- Half of a skirt round a lifting plate. It must close the view and the finger gap between the plate and the fixed cover round it. Two alike pieces go round the plate.
- Datum: centre of the plate's underside, lowered. The plate is 24 thick, 446 in x and 600 in y. Its corners are cut off from (133, 300) to (223, 251), and likewise all round.
- The plate's edge has M4 threads at mid-thickness: at x = 40 on both ends and y = ±100 on the side.
- The cover's opening is 460 × 614, and its top is 52 above the datum. Beyond y = 165 a guard forms the rim instead: it stands 3 outside this opening, and its top is only 50.5 above the datum.
- The plate rises 60, and 1 more at its stop.
- Visible on the finished robot; 400 a year.

Raised to its stop, the plate's underside stands 61 − 52 = 9 mm above the cover, and 61 − 50.5 = 10.5 mm above the guard beyond y = 165. A finger could enter there. The guard, being lower, sets the skirt's length: hanging 10 mm below the plate, the skirt would dip 1 mm into the cover's opening, but its foot would stand 0.5 mm above the guard's top. The skirt therefore hangs 11.5 mm below the plate. At the very top its foot is 61 − 11.5 = 49.5 mm above the datum, and still dips 1 mm into the guard and 2.5 mm into the cover's opening. With the plate's own 24 mm, it is 35.5 high.

It is a laser-cut strip of 1.52 mm DC01 with four bends, which follow the plate's side and two cut corners. Splitting the skirt in the middle of the ends makes both halves the same piece, put on from either side. A 0.6 mm gap remains where they meet.

Four M4 button screws hold each half. The sheet leaves 5.5 mm to the opening, and the 2.2 mm screw heads still clear it by 3.3. It is painted with the covers.

The model, in build123d:

```python
"""Apron. Half of a band round the lift plate. It stays down in the covers' opening through the whole stroke, so that no gap opens there."""

from build123d import *

COVER = 1.52
WALL = 1.9
HOOD_T = 2.66
SHEET = 3.04
BEND_R = {COVER: 1.6, WALL: 2, HOOD_T: 2.7, SHEET: 3.2}  # inside radius on the brake
CLEAR = {3: 3.4, 4: 4.5, 5: 5.5, 6: 6.6, 8: 9, 10: 11, 12: 13.5}  # clearance holes
SEAM = 0.3  # gap between neighbouring sheets
OPENING = (230, 255, 135, 307)  # the lift's opening: half width, where its corners begin and end, half length
LIFT_T = 24
LIFT_GAP = 7
APRON_DROP, APRON_SCREWS = 11.5, (40, 100)  # under the lift plate's edge, to dip 1 into the lift guard at the upper stop; screws along the ends and the sides
SIDES = (1, -1)


def outline(points, radius=0.0):
    """A sketch through corner points (x, y) or (x, y, radius)."""
    with BuildSketch() as sketch:
        with BuildLine():
            Polyline([p[:2] for p in points], close=True)
        make_face()
        for p in points:
            if r := p[2] if len(p) > 2 else radius:
                fillet(sketch.vertices().sort_by_distance((*p[:2], 0))[0], r)
    face = sketch.face()
    return face if face.normal_at().Z > 0 else -face


def folded(path, thickness, radius=None):
    """The section of a bent sheet: one face runs along the path, and the metal lies to its right."""
    radius = radius or BEND_R[thickness]
    points = [Vector(p) for p in path]
    ways = [(b - a).normalized() for a, b in zip(points, points[1:])]
    face, back = [], []
    for p, before, after in zip(points, [ways[0], *ways], [*ways, ways[-1]]):
        turn = before.cross(after).Z
        q = p + (before + after).cross(Vector(0, 0, 1)) * (thickness / (1 + before.dot(after)))
        near, far = (0, 0) if abs(turn) < 1e-9 else (radius, radius + thickness) if turn > 0 else (radius + thickness, radius)
        face.append((p.X, p.Y, near))
        back.append((q.X, q.Y, far))
    return outline(face + back[::-1])


LIFT_HALF = (OPENING[0] - LIFT_GAP, OPENING[3] - LIFT_GAP)
LIFT_CORNERS = [(OPENING[2] - 2, LIFT_HALF[1]), (LIFT_HALF[0], OPENING[1] - 4)]
LIFT_SIDE = [*LIFT_CORNERS, *((x, -y) for x, y in LIFT_CORNERS[::-1])]


def apron_screws(*sides):
    """Places on the lift plate's edge, z pointing outward; z = 0 is its underside."""
    ends, along = APRON_SCREWS
    spots = [*(((LIFT_HALF[0], s * along), (1, 0)) for s in SIDES), *(((ends, s * LIFT_HALF[1]), (0, s)) for s in SIDES)]
    return [Plane((side * x, side * y, LIFT_T / 2), z_dir=(side * i, side * j, 0)).location for side in sides for (x, y), (i, j) in spots]


with BuildPart() as apron:
    extrude(Pos(0, 0, -APRON_DROP) * folded([(SEAM, LIFT_HALF[1]), *LIFT_SIDE, (SEAM, -LIFT_HALF[1])][::-1], COVER), APRON_DROP + LIFT_T)
    with Locations(*apron_screws(1)):
        Cylinder(CLEAR[4] / 2, 4 * COVER, mode=Mode.SUBTRACT)

result = apron.part
```
